The fastest compound gear in a small servo takes 1.5 mN m from an 8-tooth brass pinion (module 0.3, 20 degrees, shift +0.55, 6.5 mm centres) at 4.5:1, and drives a 44-tooth wheel (module 0.24, 20 degrees, shift −0.45, 6.6 mm centres, teeth thinned by 0.2 module for backlash) at 4:1. With its lower face as zero, the brass pinion reaches up to 0.85 mm, the 44-tooth wheel lies from 1.85 to 3.05 mm and overhangs this gear, and the next gear on the same fixed 1.5 mm pin rests on it at 3.45 mm; the pin's boss, 3.1 mm across, rises from the case's floor at −0.2 mm to 0.85 mm and carries it. It turns at 3,300 rpm, greased, in a car kept in damp places, and 200,000 are needed a year.

The ratios give a 36-tooth wheel and an 11-tooth pinion. Round a 1.55 mm bore that pinion has only 0.37 mm of wall under its teeth. Plain PA6 fills it, and the load is light: 6 N mm, or under 5 N at the pinion.

The boss rises past the gear's lower face, so the gear is recessed over it by 0.85 mm and rests on its top. A 7.2 mm hub closes the recess with a 0.6 mm web and stays 0.4 mm below the overhanging wheel. The pinion's teeth run from the hub up to 3.45 mm.

Nylon swells in damp, so the wheel's teeth are thinned by 0.2 module, or 0.06 mm. Its shift of −0.86 suits the 6.5 mm centres. Three gates feed the hub evenly from below, each in a well 0.3 mm deep, so that no stub rubs on the floor.

The model, in CadQuery:

```python
"""First gear."""

from math import acos, cos, degrees, radians, sin, tan
import cadquery as cq


class Gear:
    def __init__(self, teeth, module, pressure_angle, shift, addendum, dedendum, backlash):
        self.teeth, self.module, self.pressure_angle = teeth, module, pressure_angle
        self.shift, self.addendum, self.dedendum, self.backlash = shift, addendum, dedendum, backlash


INSIDE_R = 0.3
WHEEL_1 = Gear(36, 0.3, 20, -0.86, 0.95, 1.25, 0.2)
PINION_1 = Gear(11, 0.24, 20, 0.45, 1, 1.2, 0)
PINION_ROOT_ROUND, WHEEL_ROOT_ROUND = 0.2, 0.45
FACE_1 = 0.9
FACE_2 = 1.2
GATES, GATE_D, VESTIGE_H, GATE_WELL_D, GATE_WELL_DEPTH = 3, 0.6, 0.2, 1.3, 0.3
GATE_RING_R = 2.8
END_FLOAT = 0.2
FACE_GAP = 2 * END_FLOAT
DECK_Z = 17.85
END_BOSS_TOP = 20.5
WEB_T = 0.6
GEAR_1_Z = DECK_Z + END_FLOAT
GEAR_2_Z = END_BOSS_TOP + WEB_T - FACE_2
MIDDLE_BOSS_TOP = GEAR_2_Z - FACE_GAP - WEB_T
GEAR_3_Z = GEAR_2_Z + FACE_2 + FACE_GAP
MIDDLE_BOSS_D = 3.1
SHUT_OFF = 2
RECESS_GAP, GEAR_1_HUB_D = 0.2, 7.2
MIDDLE_PIN_D = 1.5
GEAR_PLAY = 0.05  # of a gear that runs on its pin
LEAD_IN = 0.15


def polar(r, angle):
    return r * cos(radians(angle)), r * sin(radians(angle))


def lean(height, angle):
    return height * tan(radians(angle))


def tip_radius(gear):
    return gear.module * (gear.teeth / 2 + gear.addendum + gear.shift)


def gear_outline(gear, z, mate):
    """Involute teeth with round roots. Toward its mate, at that angle, a pinion has a tooth and a wheel a gap."""
    pitch_r, alpha, step = gear.module * gear.teeth / 2, radians(gear.pressure_angle), 360 / gear.teeth
    base_r, tip_r, root_r = pitch_r * cos(alpha), tip_radius(gear), pitch_r - gear.module * (gear.dedendum - gear.shift)
    root_round, first = (WHEEL_ROOT_ROUND, mate + step / 2) if gear.shift < 0 else (PINION_ROOT_ROUND, mate)
    foot_r = root_r + root_round * gear.module
    start_r = max(base_r, foot_r)
    thinned = (2 * gear.shift * tan(alpha) - gear.backlash) / gear.teeth

    def half_tooth(r):
        roll = acos(min(base_r / r, 1))
        return step / 4 + degrees(thinned + tan(alpha) - alpha - tan(roll) + roll)

    middle_r = (start_r + tip_r) / 2
    foot, middle, tip = half_tooth(start_r), half_tooth(middle_r), half_tooth(tip_r)
    outline = cq.Workplane("XY", origin=(0, 0, z)).moveTo(*polar(foot_r, first - foot))
    for k in range(gear.teeth):
        mid = first + k * step
        if start_r > foot_r:
            outline = outline.lineTo(*polar(start_r, mid - foot))
        outline = (
            outline.threePointArc(polar(middle_r, mid - middle), polar(tip_r, mid - tip))
            .threePointArc(polar(tip_r, mid), polar(tip_r, mid + tip))
            .threePointArc(polar(middle_r, mid + middle), polar(start_r, mid + foot))
        )
        if start_r > foot_r:
            outline = outline.lineTo(*polar(foot_r, mid + foot))
        outline = outline.threePointArc(polar(root_r, mid + step / 2), polar(foot_r, mid + step - foot))
    return outline.close()


def bore_section(d, start, end, lead_in=LEAD_IN):
    """Half section of a hole from height start to end, with a lead-in at the start; it is revolved about its axis."""
    r = d / 2
    points = [(0, start), (r + lead_in, start), (r, start + lead_in), (r, end), (0, end)]
    return cq.Workplane("XZ").polyline(points).close()


def gate_places(r=GATE_RING_R, count=GATES):
    """A ring of gates, the first at 180 degrees. Of the three weld lines between them, the one at 0 degrees meets a gap of the eleven-tooth pinion."""
    return [polar(r, 180 + 360 * k / count) for k in range(count)]


def gate_wells():
    vestige_z = GATE_WELL_DEPTH - VESTIGE_H
    well = (
        cq.Workplane("XZ")
        .polyline([
            (0, 0),
            (GATE_WELL_D / 2, 0),
            (GATE_WELL_D / 2 - GATE_WELL_DEPTH / 2, GATE_WELL_DEPTH),
            (GATE_D / 2, GATE_WELL_DEPTH),
            (GATE_D / 2, vestige_z),
            (0, vestige_z),
        ])
        .close()
        .revolve(360, (0, 0, 0), (0, 1, 0))
        .val()
    )
    return cq.Workplane("XY").pushPoints(gate_places()).eachpoint(lambda place: well.moved(place))


hollow, height, hollow_r = MIDDLE_BOSS_TOP - GEAR_1_Z, GEAR_3_Z - GEAR_1_Z, MIDDLE_BOSS_D / 2 + RECESS_GAP
crown = hollow + WEB_T

hub = (
    cq.Workplane("XY", origin=(0, 0, FACE_1))
    .circle(GEAR_1_HUB_D / 2)
    .extrude(crown - FACE_1, taper=SHUT_OFF)
)
recess = (
    cq.Workplane("XY")
    .circle(hollow_r + lean(hollow, SHUT_OFF))
    .extrude(hollow, taper=SHUT_OFF)
)
bore = bore_section(MIDDLE_PIN_D + GEAR_PLAY, hollow, height).revolve(360, (0, 0, 0), (0, 1, 0))

result = (
    gear_outline(WHEEL_1, 0, 180)
    .extrude(FACE_1)
    .union(hub)
    .faces(">Z")
    .edges()
    .fillet(INSIDE_R)
    .union(gear_outline(PINION_1, crown, 180).extrude(height - crown))
    .cut(recess)
    .cut(bore)
    .cut(gate_wells())
)
```
